Design the after half of a dry electronics cabin for an underwater vehicle that dives to 150 m in the sea. 3,000 a year. Take z forward from midships, and angles from the left side with 90° up.

- Front cup: 114 outside, 109 mouth from z=87 to 95, tapering to the 108 seal bore at z=97; it slides on from z=107 to z=87. M3 screws at z=91.5 on the diagonals.
- Battery nose: 94.7 across, from a 114 shoulder at z=10 to z=29.5, with sea water round it. M8 plungers at 0° and 180°, z=16.5; 5 mm key pin at 90°, z=14.5; M16 plug on the axis, M6 test plug 25 above it.
- M12 fittings, 19 mm flanges: z=44 and 67 on each diagonal, 56 at 0° and 180°, 46 and 72 at 270°, 44 at 90°.
- M16 card port, 28 mm flange: 90°, z=71.
- Rail saddles: feet 48 above and below the axis, 26 aside, z=17.
- Board pillars: M3, radius 45 on the diagonals, z=107.
- Zinc anode: joined to the housing by the lower saddles' M3 screws, and from there to the rest of the hull by the board pillars and the cup's screws.

The sea presses with 1025 x 9.81 x 150 = 1.51 MPa, and fourteen fittings need flat seats on a round wall. I turn the housing from 6061-T6, mill the flats and hard anodise it. The M3 threads for the lower saddles, the pillars and the cup are masked, as the film would cut the hull off from its zinc.

The wall is 5.5 mm. Flats 55 mm from the axis still leave 3.5 mm for the threads. They are 22 mm wide for the 19 mm flanges, and 29 at the card port.

A 5 mm bulkhead parts the dry chamber from the flooded battery skirt. With a held rim it sees 0.75 x 1.51 x (47.5/5)² = 102 MPa, against 276; the central hole adds to that, so it needs a pressure test. The skirt's bore is 95, with a 3 mm lead-in for the battery.

The front spigot has two O-ring grooves, 104 at the root, which squeeze a 2.5 mm cord by 20%. Its inside is milled out to 101, leaving bosses only behind the diagonal screws and pillars.

CAD program (build123d, mm):

```python
"""Rear housing. The cabin's after half: ports round its wall, and a skirt that takes the battery's nose. The rims of pockets and seats are broken on the mill."""

import math
from build123d import *

RAIL_X = 26
SADDLE_Y = -17
SADDLE_W = 9.2
SADDLE_FOOT = 48
SADDLE_SEAT = 10
HULL_D = 114
HULL_BORE = 108
HULL_MOUTH = 109
BAND_L = 8
SPIGOT_L = 20
SPIGOT_BORE = 101
SPIGOT_PLAY = 0.15
SEAL_ROOT = 104
SEAL_W = 3.3
SEAL_AT = (11, 15.5)
JOINT_SCREW_AT = 4.5
JOINT_TAP = 6.5
BOSS_R = 5
SCALLOP_R = 8
HOUSING_END, SKIRT_BORE, SKIRT_LEAD_IN, BULKHEAD_Z, CABIN_JOINT = 10, 95, 3, (30, 35), 87
HOUSING_BORE, HOUSING_MOUTH, CHAMBER_Z = 103, 82, (35.2, 87)
KEY_AT = 14.5
KEY_D = 5
KEY_L = 12
TEST_PORT_AT, TEST_THREAD = 25, 6
HOUSING_TOP = CABIN_JOINT + SPIGOT_L
PORT_FLOOR, PORT_THREAD, BIG_THREAD, POCKET_W, CARD_POCKET_W, POCKET_R = 55, 12, 16, 22, 29, 7
THRUSTER_PORT = {"front": 44, "rear": 67}
LAMP_PORT, TETHER_PORT, CARD_PORT, SONAR_PORT, DEPTH_PORT = 56, (90, 44), (90, 71), (270, 72), (270, 46)
QUARTERS = {(1, 1): 45, (-1, 1): 135, (1, -1): 315, (-1, -1): 225}
LEAD_PORTS = [(a, z) for z in THRUSTER_PORT.values() for a in QUARTERS.values()] + [(0, LAMP_PORT), (180, LAMP_PORT), SONAR_PORT]
POCKETS = [(a, *THRUSTER_PORT.values(), POCKET_W) for a in QUARTERS.values()] + [
    *[(a, LAMP_PORT - 16, LAMP_PORT + 16, POCKET_W) for a in (0, 180)],
    (90, TETHER_PORT[1], CARD_PORT[1], CARD_POCKET_W), (270, DEPTH_PORT[1], SONAR_PORT[1], POCKET_W)]
PORTS = [(*p, PORT_THREAD) for p in (*LEAD_PORTS, TETHER_PORT, DEPTH_PORT)] + [(*CARD_PORT, BIG_THREAD)]
LOCK_AT = 16.5
LOCK_THREAD = 8
LOCK_SEAT = 56
LOCK_SPOT = 11.5
STANDOFF_R = 45
STANDOFF_TAP = 7.5
CUT = Mode.SUBTRACT


def polar(r, degrees):
    return r * math.cos(math.radians(degrees)), r * math.sin(math.radians(degrees))


def corners(r):
    return [polar(r, a) for a in QUARTERS.values()]


def section(points):
    """Half section through (r, z); a third number is the radius of the arc that leads there, clockwise if positive."""
    with BuildSketch(Plane.XZ) as sketch:
        with BuildLine():
            for a, b in zip(points, points[1:] + points[:1]):
                if len(b) == 3:
                    RadiusArc(a[:2], b[:2], b[2])
                else:
                    Line(a[:2], b)
        make_face()
    return sketch.sketch


def turned(points):
    with BuildPart() as part:
        revolve(section(points), Axis.Z)
    return part.part


def peg(x, y, d, z0, z1, slope=0.0):
    """Round of diameter d at z0 that widens by slope a side on its way to z1."""
    plane, length = Plane((x, y, z0), x_dir=(0.6, 0.8, 0), z_dir=(0, 0, z1 - z0)), abs(z1 - z0)
    if slope:
        return Solid.make_cone(d / 2, d / 2 + slope * length, length, plane)
    return Solid.make_cylinder(d / 2, length, plane)


def tapped(at, along, d, pitch, depth):
    """A blind thread with the tap drill's run-on and point."""
    core, end = (d - pitch) / 2, depth + 2 * pitch
    return Plane(at, z_dir=along) * turned([(0, 0), (d / 2, 0), (d / 2, depth), (core, depth), (core, end), (0, end + 0.6 * core)])


def port_plane(angle, z, r=PORT_FLOOR):
    return Plane((*polar(r, angle), z), x_dir=(0, 0, 1), z_dir=(*polar(1, angle), 0))


HULL_R, BORE_R, MOUTH_R = HULL_D / 2, HULL_BORE / 2, HULL_MOUTH / 2
SPIGOT_R, BAND_R = BORE_R - SPIGOT_PLAY / 2, MOUTH_R - SPIGOT_PLAY / 2
CABIN_SCREWS = sorted(QUARTERS.values())


def spigot(z, way=1):
    """A hull joint's male side from its shoulder at z: the band for its four screws, two O-ring grooves, lead-in."""
    points = [(BAND_R, 0), (BAND_R, BAND_L - 0.5), (SPIGOT_R, BAND_L + 0.5)]
    for at in SEAL_AT:
        points += [(SPIGOT_R, at), (SEAL_ROOT / 2, at), (SEAL_ROOT / 2, at + SEAL_W), (SPIGOT_R, at + SEAL_W)]
    return [(r, z + way * dz) for r, dz in points + [(SPIGOT_R, SPIGOT_L - 0.5), (SPIGOT_R - 0.3, SPIGOT_L)]]


def joint_taps(z, angles):
    return [tapped((*polar(BAND_R, a), z), (*polar(-1, a), 0), 3, 0.5, JOINT_TAP) for a in angles]


def scallop_outline(mouth, angles, cutter=0.0):
    """Round a spigot's bore and its bosses, so far inside them; a third number is the radius of the arc that leads there, counter-clockwise if positive."""
    boss, lap, gap = mouth / 2 + 0.3 + BOSS_R, SPIGOT_BORE / 2 - SCALLOP_R, BOSS_R + SCALLOP_R
    spread, r, points = math.degrees(math.acos((boss ** 2 + lap ** 2 - gap ** 2) / (2 * boss * lap))), SCALLOP_R - cutter, []
    for a in angles:
        centre, (before, after) = Vector(polar(boss, a)), (Vector(polar(lap, a + s * spread)) for s in (-1, 1))
        points += [(before * (1 + r / lap), lap + r), (before + (centre - before) * r / gap, r), (after + (centre - after) * r / gap, r - gap), (after * (1 + r / lap), r)]
    return [(p.X, p.Y, radius) for p, radius in points[-1:] + points]


def scallops(mouth, angles, z0, z1):
    """What is milled from a spigot's inner rim, to leave a boss behind each screw."""
    points = scallop_outline(mouth, angles)
    with BuildPart() as room:
        with BuildSketch(Plane.XY.offset(z0)):
            with BuildLine():
                for a, b in zip(points, points[1:]):
                    RadiusArc(a[:2], b[:2], -b[2])
            make_face()
        extrude(amount=z1 - z0)
    return room.part


SKIRT_IN = [(SKIRT_BORE / 2 + SKIRT_LEAD_IN, HOUSING_END), (SKIRT_BORE / 2, HOUSING_END + SKIRT_LEAD_IN), (SKIRT_BORE / 2, BULKHEAD_Z[0])]
SADDLE_SEAT_X = RAIL_X - SADDLE_W / 2

profile = section([(HULL_R - 0.5, HOUSING_END), (HULL_R, HOUSING_END + 0.5), (HULL_R, CABIN_JOINT), *spigot(CABIN_JOINT),
                   (HOUSING_MOUTH / 2, HOUSING_TOP), (HOUSING_MOUTH / 2, CHAMBER_Z[1]), (HOUSING_BORE / 2, CHAMBER_Z[1]),
                   (HOUSING_BORE / 2, CHAMBER_Z[0]), (HOUSING_MOUTH / 2, CHAMBER_Z[0]), (HOUSING_MOUTH / 2, BULKHEAD_Z[1]),
                   (BIG_THREAD / 2, BULKHEAD_Z[1]), (BIG_THREAD / 2, BULKHEAD_Z[0]), *SKIRT_IN[::-1]])
taps = [tapped((x, y, HOUSING_TOP), (0, 0, -1), 3, 0.5, STANDOFF_TAP) for x, y in corners(STANDOFF_R)] + joint_taps(CABIN_JOINT + JOINT_SCREW_AT, CABIN_SCREWS)
room = scallops(HOUSING_MOUTH, CABIN_SCREWS, CHAMBER_Z[1], HOUSING_TOP)
with BuildPart() as housing:
    revolve(profile, Axis.Z)
    add([room, peg(0, TEST_PORT_AT, TEST_THREAD, *BULKHEAD_Z), port_plane(90, KEY_AT, HULL_R) * peg(0, 0, KEY_D - 0.02, 1, -KEY_L)], mode=CUT)
    for angle, z0, z1, width in POCKETS:
        with BuildSketch(port_plane(angle, (z0 + z1) / 2)):
            RectangleRounded(z1 - z0 + width, width, POCKET_R)
        extrude(amount=5, mode=CUT)
    for angle, z, d in PORTS + [(a, LOCK_AT, LOCK_THREAD) for a in (0, 180)]:
        add(port_plane(angle, z) * peg(0, 0, d, 4, -9.5), mode=CUT)
    for angle in (0, 180):
        add(port_plane(angle, LOCK_AT, LOCK_SEAT) * peg(0, 0, LOCK_SPOT, 0, 3), mode=CUT)
    for side, level in QUARTERS:
        with BuildSketch(Plane.XZ.offset(-level * SADDLE_FOOT)):
            with Locations((side * (SADDLE_SEAT_X + 10), -SADDLE_Y)):
                SlotCenterToCenter(20, SADDLE_SEAT)
        extrude(amount=-level * 10, mode=CUT)
        with Locations((side * RAIL_X, level * (SADDLE_FOOT - 4), -SADDLE_Y)):
            Cylinder(1.5, 12, rotation=(90, 0, 0), mode=CUT)
    add(taps, mode=CUT)

result = housing.part
```
